Please design the post under the free-running end of a tilting cradle. It also leads the cradle's cables upward.

Measured from the centre of its foot: the cap plate's underside is 351.5 mm up, and a floor plate lies below. On the cap sits a bearing block with a foot 266 mm across the machine and 72 mm along it, centred 62 mm inboard. It brings down 6 kN and no useful torque.

A welding plug enters through the outboard wall on an axis 59 mm up and needs a 60 mm opening. Three cables, a row 52 mm wide, rise inside and twist a quarter turn each way. Fitters must reach in from the rear to guide them, through an opening closed by a 170 × 160 mm cover with four M5 screws at ±75 and ±70 mm, centred 168 mm up. Yearly need: 120.

What sets the section here is room, since the load is small. An S235 box of 200 × 300 × 10 mm leaves 180 × 280 mm inside for the twisting cables and a hand. It also puts the whole bearing foot within the column's outline, so the 6 kN goes down into the walls and not onto an overhanging cap. The 62 mm offset adds 6,000 × 0.062 = 372 N·m, less than 1 MPa.

The piece is sawn to 351.5 mm and then milled. The plug's 60 mm hole goes through the outboard wall. The rear wall gets a hand hole of 130 × 120 mm with 10 mm corners, which the cover overlaps by 20 mm all round. Its M5 screws are tapped straight into the 10 mm wall.

Two 8 mm holes opposite the plug's opening take the screws that hold the column during milling.

The part in build123d (millimetres):

```python
"""Idler column."""

from build123d import *

plate_16 = 15.88
plate_19 = 19.05


def corners(x, y):
    return [(x, y), (-x, y), (-x, -y), (x, -y)]


tilt_z = 582  # the tilt axis runs along x
tube_h = 100
base_z = plate_16 + tube_h
sole_z = base_z + plate_16
column_l = 200
column_w = 300
column_wall = 10
column_r = 13
pad_depth = 2
block_h, shim_t = 79.4, 2.28  # centre height of a UCP214 pillow block; its shim is picked from 0.3 to 4.76 to align it
idler_cap_z = tilt_z - block_h - shim_t + pad_depth
idler_column_h = idler_cap_z - plate_19 - sole_z
entry_d, entry_z = 60, 191 - sole_z
tooling_d, column_tooling = 8, (-15, 15)  # holes by which a piece is held for boring; these lie opposite the entry
panel_z, panel_window = 300 - sole_z, (130, 120, 10)  # the hand hole in the rear wall: height of its centre; width, height and corner radius
panel_screws = corners(75, 70)
DOWN = (Align.CENTER, Align.CENTER, Align.MAX)


def edge(at, outward):
    """A plane on a plate's edge, from which a hole goes inward."""
    return Plane(at, z_dir=outward)


def pocket(diameter, depth):
    Cylinder(diameter / 2, depth, align=DOWN, mode=Mode.SUBTRACT)


def box_section(width, height, wall, radius):
    with BuildSketch() as section:
        RectangleRounded(width, height, radius)
        RectangleRounded(width - 2 * wall, height - 2 * wall, radius - wall, mode=Mode.SUBTRACT)
    return section.sketch


rear_wall = Plane((0, column_w / 2, panel_z), (-1, 0, 0), (0, 1, 0))


def column(height, wall, screw):
    """A length of box section with a window in one wall, and threads round it."""
    with BuildPart() as post:
        extrude(box_section(column_l, column_w, column_wall, column_r), height)
        with BuildSketch(wall):
            RectangleRounded(*panel_window)
        extrude(amount=-column_wall, mode=Mode.SUBTRACT)
        with Locations(wall), Locations(*panel_screws):
            pocket(screw, column_wall + 1)
    return post.part


with BuildPart() as post:
    add(column(idler_column_h, rear_wall, 5))
    with Locations(edge((column_l / 2, 0, entry_z), (1, 0, 0))):
        pocket(entry_d, column_wall + 1)
    with Locations(*[edge((-column_l / 2, y, entry_z), (-1, 0, 0)) for y in column_tooling]):
        pocket(tooling_d, column_wall + 1)

result = post.part
```
